A robot's cabinet cable plugs in at the back of its base. This part closes the box there, and holds the socket and a small service lid. Positions are from the box's centre, seen from outside, right and up.

- Box: rim 284 x 146, opening 254 x 110, eight M4 threads at (±134, ±66) and (±45, ±66), foam seal between.
- Socket, centred at (-64, -22): flange 140 x 45, four M4 screws on 130 x 35; the body behind it is 108 x 32.
- Lid, centred at (68, 0): 118 x 112, four M4 shoulder screws on 106 x 98, whose 5 mm shoulders must seat on metal. A board of 88 x 80 behind it passes through.
- Socket and lid are removed from outside, with no access behind.
- Load: plugging and unplugging by hand.
- Dust and splashes; 500 needed a year.

Everything here lies in one plane, so a flat blank cut by laser does the job without a tool. I use DC01, 4 mm thick. That gives an M4 thread 5.7 turns, so all eight screws of socket and lid go straight into the plate and need no nuts behind it. It also keeps the plate flat on its foam between the screws.

The outline follows the box's rim. The socket's window is 112 x 36, 2 mm clear of its body all round. The lid's window is 96 x 88, which passes the board with 4 mm to spare on each side and leaves a land at least 11 mm wide for a seal. A strip 28 mm wide remains between the windows. The eight holes to the box are 4.5 mm. After tapping, the plate is tumbled to take off the burrs and powder-coated against rust. The eight threads are plugged for the coating, since powder would choke them. Round the lid's four, the outer face is also masked, 7 mm across, so that the 5 mm shoulders seat on bare metal.

The part in CadQuery (millimetres):

```python
"""Connector plate."""

import cadquery as cq

CLEAR = {3: 3.4, 4: 4.5, 5: 5.5, 6: 6.6, 8: 9, 10: 11, 12: 13.5, 16: 17.5}


def corners(width, height, u=0, v=0):
    return [(u + i * width / 2, v + j * height / 2) for i, j in ((1, 1), (-1, 1), (-1, -1), (1, -1))]


BOX_WIDTH = 284
BOX_HEIGHT = 146
PANEL = 4
BOX_TAPS = corners(268, 132) + corners(90, 132)
SOCKET_AT = (-64, -22)
SOCKET_WINDOW = (112, 36)
SOCKET_BOLTS = corners(130, 35, *SOCKET_AT)
LID_AT = (68, 0)
LID_WINDOW = (96, 88)
LID_BOLTS = corners(106, 98, *LID_AT)
PANEL_TAPS = SOCKET_BOLTS + LID_BOLTS

plate = cq.Workplane("XY").rect(BOX_WIDTH, BOX_HEIGHT).extrude(PANEL).edges("|Z").fillet(4)

for at, window in ((SOCKET_AT, SOCKET_WINDOW), (LID_AT, LID_WINDOW)):
    plate = plate.cut(
        cq.Workplane("XY").center(*at).rect(*window).extrude(PANEL).edges("|Z").fillet(3)
    )

plate = (
    plate.faces(">Z").workplane(origin=(0, 0, PANEL))
    .pushPoints(BOX_TAPS).hole(CLEAR[4])
    .faces(">Z").workplane(origin=(0, 0, PANEL))
    .pushPoints(PANEL_TAPS).hole(4)
)

result = plate
```
